A mower's drive sprocket sits on a shaft that needs support at its outer end. The bracket holds a bearing cup there and stands on the track beam. Datum: shaft axis and the sprocket's middle plane, outboard positive.

- Sprocket: teeth to 100 mm radius and ±8 mm; hub to +10.
- Cup: 44 mm outside diameter, from +13 to +41, to be joined rigidly to the bracket.
- Beam: flat top 127 mm below the axis, reaching ±53, but covered inboard of -39 by a 4 mm flange of the frame. It has 9 mm holes at -26, one below the axis and one 42 mm to each side.
- Shims of 0.5 to 4 mm, normally 2, go under the bracket. It must also shift 2.5 mm fore and aft, to settle where the bearing lies.
- Above the axis the track's lugs pass at 61 mm radius.
- Load: 860 N at the bearing, square to the shaft.
- 600 a year, in mud.

One piece of 5 mm S235, laser cut and folded once, gives an upright plate and a foot. The plate stands at +13 to +18, 3 mm outside the sprocket's hub, so the bearing is as close to the load as it can be. The foot turns inboard under the teeth, with 20 mm to spare, and reaches the beam's holes. It ends at -35, 4 mm short of the frame's flange.

Three slots, 9 by 14 mm, let the bracket move 2.5 mm each way before it is bolted down, so it doesn't pull the shaft out of line.

A fore-and-aft load of 860 N, 125 mm above the foot, tips it with 108 N m. The foot is therefore 110 mm long, with its outer bolts 84 mm apart. A window lightens the plate and leaves legs about 24 mm wide. The top is rounded and ends 38 mm above the axis, well inside the lugs' path. The bracket is painted together with its cup.

The part in FreeCAD (millimetres):

```python
"""Arched bracket. Carries the sprocket shaft's outer bearing, close to the sprocket and under the track. It is pushed onto that bearing, shimmed, and bolted down where it comes to lie.
x points outboard from the plate's inner face, which stands at +13; y runs fore and aft from the shaft's axis; z points up from the foot's underside, 125 below that axis."""

import math
import FreeCAD as App
import Part
from FreeCAD import Vector

SIDES = (1, -1)  # the two ends of a slot
Z = Vector(0, 0, 1)

CLEAR = {3: 3.4, 4: 4.5, 5: 5.5, 6: 6.6, 8: 9, 10: 11}
FRAME_X = 302  # inner face of a side plate
TRACK_X = 395
BEAM_TOP = 176
SPROCKET_Z = 303
SPROCKET_HUB = (-33, 10)
ARCH_T, ARCH_HALF, ARCH_FOOT, ARCH_SHIM = 5, 55, 53, 2
ARCH_BOLT_X, ARCH_BOLT_Y, ARCH_SLIDE = 369, (-42, 0, 42), 2.5
ARCH_SEAT = BEAM_TOP + ARCH_SHIM
CUP_D = 44
END_RING = (15, 21, 1.5)
HUB_Z = [TRACK_X - FRAME_X + z for z in SPROCKET_HUB]
OUTER_BEARING = HUB_Z[1] + 2 * END_RING[2]
ARCH_X = FRAME_X + OUTER_BEARING


def outline(*corners):
    """A closed face through corners (x, y) or (x, y, fillet radius)."""
    spots, runs = [Vector(c[0], c[1], 0) for c in corners], []
    for k, corner in enumerate(corners):
        here, radius = spots[k], corner[2] if len(corner) > 2 else 0
        if not radius:
            runs.append((here,))
            continue
        back = (spots[k - 1] - here).normalize()
        on = (spots[(k + 1) % len(spots)] - here).normalize()
        half = back.getAngle(on) / 2
        reach = radius / math.tan(half)
        middle = here + (back + on).normalize() * (radius / math.sin(half) - radius)
        runs.append((here + back * reach, middle, here + on * reach))
    edges = []
    for run, following in zip(runs, runs[1:] + runs[:1]):
        if len(run) == 3:
            edges.append(Part.Arc(*run).toShape())
        if (run[-1] - following[0]).Length > 1e-6:
            edges.append(Part.LineSegment(run[-1], following[0]).toShape())
    return Part.Face(Part.Wire(edges))


def slot(a, b, d):
    along = (b - a).normalize() * (d / 2)
    across = Z.cross(along)
    return Part.Face(Part.Wire([
        Part.Arc(a + across, a - along, a - across).toShape(),
        Part.LineSegment(a - across, b - across).toShape(),
        Part.Arc(b - across, b + along, b + across).toShape(),
        Part.LineSegment(b + across, a + across).toShape(),
    ]))


def front(y):
    """The upright plane at y, with the part's x and z; it faces the rear."""
    return App.Placement(Vector(0, y, 0), App.Rotation(Vector(1, 0, 0), 90))


def side(x):
    """The upright plane at x, with the part's y and z; it faces outboard."""
    return App.Placement(Vector(x, 0, 0), App.Rotation(Vector(1, 1, 1), 120))


def extruded(plane, face, length):
    """The face, drawn in x and y, set on the plane and extruded along its normal."""
    face.Placement = plane
    return face.extrude(plane.Rotation.multVec(Z) * length)


top, knee = SPROCKET_Z - ARCH_SEAT, 4 * ARCH_T

# The section of bent sheet
section = outline(
    (ARCH_T - ARCH_FOOT, 0), (ARCH_T, 0, 2 * ARCH_T), (ARCH_T, top + 45),
    (0, top + 45), (0, ARCH_T, ARCH_T), (ARCH_T - ARCH_FOOT, ARCH_T),
)
arch = extruded(front(ARCH_HALF), section, 2 * ARCH_HALF)

shape = outline((-ARCH_HALF, -1), (ARCH_HALF, -1), (ARCH_HALF, knee), (34, top + 38, 36), (-34, top + 38, 36), (-ARCH_HALF, knee))
arch = arch.common(extruded(side(-ARCH_FOOT), shape, 2 * ARCH_FOOT))

window = outline((-30, knee + 6, 4), (30, knee + 6, 4), (20, 66, 20), (-20, 66, 20))
arch = arch.cut(extruded(side(0), window, ARCH_T))
arch = arch.cut(Part.makeCylinder((CUP_D + 0.3) / 2, ARCH_T, Vector(0, 0, top), Vector(1, 0, 0)))
for y in ARCH_BOLT_Y:
    ends = [Vector(ARCH_BOLT_X - ARCH_X, y + a * ARCH_SLIDE, 0) for a in SIDES]
    arch = arch.cut(slot(*ends, CLEAR[8]).extrude(Z * ARCH_T))

result = arch
Part.show(result)
```
